One tie cubicle in each building has a relay box with hardly any instruments. Design its door: 40 a year, indoors, worked by hand.

The box's opening is 747 wide and 856 high. Positions are (right of middle, above the opening's foot), depths from the door's face, which is flush with the box.
- Hinge: an 8 mm upright rod at 355 right, 13 deep, through the box's floor and top. The door opens 109.5°.
- Stop: a tab at the foot, 25 deep.
- Latch at (-345, 438): 20.04 mm barrel, whose friction in the door keeps it turned, and a cam 10 wide that reaches 31 from its axis. Between its head and its cam it has 1.5 mm for the sheet. It goes in cam upward, then turns into a slot in the box's side, 16 to 19 deep.
- Lamp at (-260, 788) and switch at (200, 70): 22 mm barrels with barbs 1.6 mm behind the face.
- Earth stud M6 on a 28 mm weld plate inside, at (-100, 378).
- The wire loom is tied at the hinge side, 42 deep, 550 up.

The snap-in devices settle the thickness: barbs 1.6 mm behind the face call for 1.5 mm sheet. Folded edges 25 mm deep make that stiff, and meet the stop tab. The door is S235, laser-cut and folded, then powder coated with the welded earth stud masked so that its lug finds bare metal.

- **Size 738 x 854.7.** This leaves 4.5 mm at each side.
- **Hinge.** The rod runs through 8.4 mm holes in the top and bottom edges, so no hinge is bought. The box's side is 18.5 mm from its axis. A sharp corner of the door would sweep 19.1 mm and jam; folded to an inside radius of 3 mm it sweeps about 17.3. The rod alone doesn't carry the door: it would drop 0.3 mm onto the box's floor, and the 0.4 mm play in the holes lets the latch side sag another 0.34 mm and scrape. So a shim washer 8 x 14 x 0.5 goes on the rod under the door. The latch side then clears the floor by 0.16 mm, and the 1.3 mm of spare height has room for the washer.
- **Latch.** A keyhole, 20.15 mm round with an 11 mm slot upward, lets the cam in. A 20 mm round is too tight: the powder coat leaves under 19.9 mm of it for the 20.04 mm barrel. Of 20.15 mm the coat leaves 19.99 to 20.03 mm, in which the barrel turns by hand but stays where it is put. The latch's grip is too tight: the coated sheet is up to 1.66 mm thick and won't go into 1.5 mm. The latch's designer is asked for 1.7 mm there. The edge beside it has a 5 x 50 mm slot through which the cam reaches the box.
- **Loom ear.** The hinge-side edge grows an ear to 58 mm deep with two slots for a cable tie, so the wires bend in a loop beside the hinge.
- **Device holes.** Both are 22.4 mm. Powder coat on both sides, 0.06 to 0.08 mm each, makes the sheet 1.62 to 1.66 mm thick, and behind that the barbs at 1.6 mm won't catch. So before coating, the inside is masked 30 mm across round both holes, and only sheet that measures no more than 1.5 mm is used; there it comes to 1.58 at most.

CAD program (OpenSCAD, mm):

```openscad
// Plain door. x runs from the box's middle, y inward from the door's face, and z up from the room's floor; the opening's foot lies at z = 1242.

$fn = 96;

SIDES = [-1, 1];
HEIGHT = 2100;
SHEET = 2;
RELAY_Z = 1240;
PANEL_HALF = 369;
PANEL_DEPTH = 25;
PANEL_T = 1.5;
PANEL_HINGE = [355, 13];
PANEL_ROD = 8;  // a shim washer 8 x 14 x 0.5 on it carries the door
DEVICE_HOLE = 22.4;  // masked inside, 30 across, before coating
LOCK_X = -345;
LOCK_Z = 1680;
LOCK_D = 20;
LOCK_REACH = 31;
LOCK_CAM_W = 10;
LOCK_CAM_Y = [16, 19];
PILOT_X = -260;
KEY_Z = 1312;
ALARM_LAMP = [PILOT_X, 2030];
SELECTOR = [200, KEY_Z];
LOOM_R = 36;
DOOR_LOOM_Z = 1720;
DOOR_TIE = [42, DOOR_LOOM_Z + 2 * LOOM_R];  // (y, z) on the flange beside the hinge
eps = 0.01;

module rect(u0, u1, v0, v1) {
    translate([u0, v0]) square([u1 - u0, v1 - v0]);
}

// A rectangle about its middle.
module pad(w, h, u = 0, v = 0) {
    translate([u, v]) square([w, h], center = true);
}

module disc(d, u = 0, v = 0) {
    translate([u, v]) circle(d = d);
}

// A slot with round ends, from centre to centre.
module slot(d, start, end) {
    hull() {
        translate(start) circle(d = d);
        translate(end) circle(d = d);
    }
}

// The sketch is drawn in (y, z).
module extrude_x(x0, x1) {
    translate([x0, 0, 0]) rotate([90, 0, 90]) linear_extrude(x1 - x0) children();
}

// The sketch is drawn in (x, z).
module extrude_y(y0, y1) {
    translate([0, y1, 0]) rotate([90, 0, 0]) linear_extrude(y1 - y0) children();
}

// The sketch is drawn in (x, y).
module extrude_z(z0, z1) {
    translate([0, 0, z0]) linear_extrude(z1 - z0) children();
}

// A rectangle with its two lower corners rounded.
module trough(u0, u1, v0, v1, r) {
    hull() {
        disc(2 * r, u0 + r, v0 + r);
        disc(2 * r, u1 - r, v0 + r);
        rect(u0, u1, v1 - 1, v1);
    }
}

// Sheet t thick with a flange at each end, bent to the inside radius r.
module section(a, b, depth, t, r) {
    difference() {
        trough(a, b, 0, depth, r + t);
        trough(a + t, b - t, t, depth + 1, r);
    }
}

// A panel with its face on y = 0 and four flanges behind it, relieved at the corners.
module tray(u0, u1, v0, v1, depth, t, r) {
    relief = r + 2 * t;
    extrude_z(v0 + relief, v1 - relief) section(u0, u1, depth, t, r);
    extrude_x(u0 + relief, u1 - relief) mirror([1, -1]) section(v0, v1, depth, t, r);
}

// Two slots leave a bridge for a cable tie.
module tie_slots() {
    for (s = SIDES) slot(4, [-3, s * 7], [3, s * 7]);
}

foot = RELAY_Z;
lock = LOCK_Z;

difference() {
    union() {
        tray(-PANEL_HALF, PANEL_HALF, foot + SHEET + 0.3, HEIGHT - SHEET - 1, PANEL_DEPTH, PANEL_T, 2 * PANEL_T);
        extrude_x(PANEL_HALF - PANEL_T, PANEL_HALF)
            offset(r = 6) offset(delta = -6) pad(44, 40, DOOR_TIE[0] - 6, DOOR_TIE[1]);
    }
    extrude_x(0, PANEL_HALF + eps) translate(DOOR_TIE) rotate(90) tie_slots();
    extrude_y(-eps, PANEL_T + eps) {
        for (hole = [ALARM_LAMP, SELECTOR]) disc(DEVICE_HOLE, hole[0], hole[1]);
        disc(LOCK_D + 0.15, LOCK_X, lock);  // the powder coat takes up the 0.15
        pad(LOCK_CAM_W + 1, LOCK_REACH + 1, LOCK_X, lock + LOCK_REACH / 2);
    }
    extrude_z(foot, HEIGHT) disc(PANEL_ROD + 0.4, PANEL_HINGE[0], PANEL_HINGE[1]);
    extrude_x(-PANEL_HALF - eps, 0) rect(LOCK_CAM_Y[0] - 1, LOCK_CAM_Y[1] + 1, lock - 25, lock + 25);
}
```
